A spur gear is held against a shoulder on a motor shaft by one screw in the shaft's end. Design the piece between screw and gear.

Use the floor of the recess in the gear's end as zero. The recess is 32 mm wide and 5 mm deep. The gear's bore is 22 mm, and the shaft ends 1 mm below zero, with an M6 thread 18 mm deep. The gear must be clamped, not the shaft.

When the motor is drawn out, the gear passes under a ledge, so nothing may stand higher than 8 mm, screw head included. The assembly turns at up to 3,000 rpm in grease. Spur teeth give almost no end thrust. Three hundred are needed each year.

A plain disc does this, faced, drilled and parted from bright free-cutting bar, then tumbled and blackened.

It is 30 mm across, which leaves 1 mm to the recess wall and rests on a 4 mm wide ring of gear around the 22 mm bore. The shaft's end stays 1 mm away, so the screw's whole pull reaches the gear.

A cap screw's 6 mm head on a 5 mm disc would reach 11 mm, past the 8 mm limit. The disc is therefore countersunk at 90° to 13.4 mm for a flat M6 head. The countersink takes 3.4 mm, and 1.6 mm of straight 6.6 mm hole remains beneath it. At 5 mm thick the disc fills the recess, and disc, screw and gear end flush. An M6 x 20 screw then has 14 mm in the shaft.

The model, in CadQuery:

```python
"""Gear retainer."""

import cadquery as cq

CLEARANCE = {3: 3.4, 5: 5.5, 6: 6.6, 8: 9, 10: 11, 12: 13.5}
RETAINER_D = 30
RETAINER_T = 5
DRAW_HEAD_D = 13.44  # ISO 10642 M6

result = (
    cq.Workplane("XY")
    .circle(RETAINER_D / 2)
    .extrude(RETAINER_T)
    .faces(">Z")
    .workplane()
    .cskHole(CLEARANCE[6], DRAW_HEAD_D, 90)
)
```
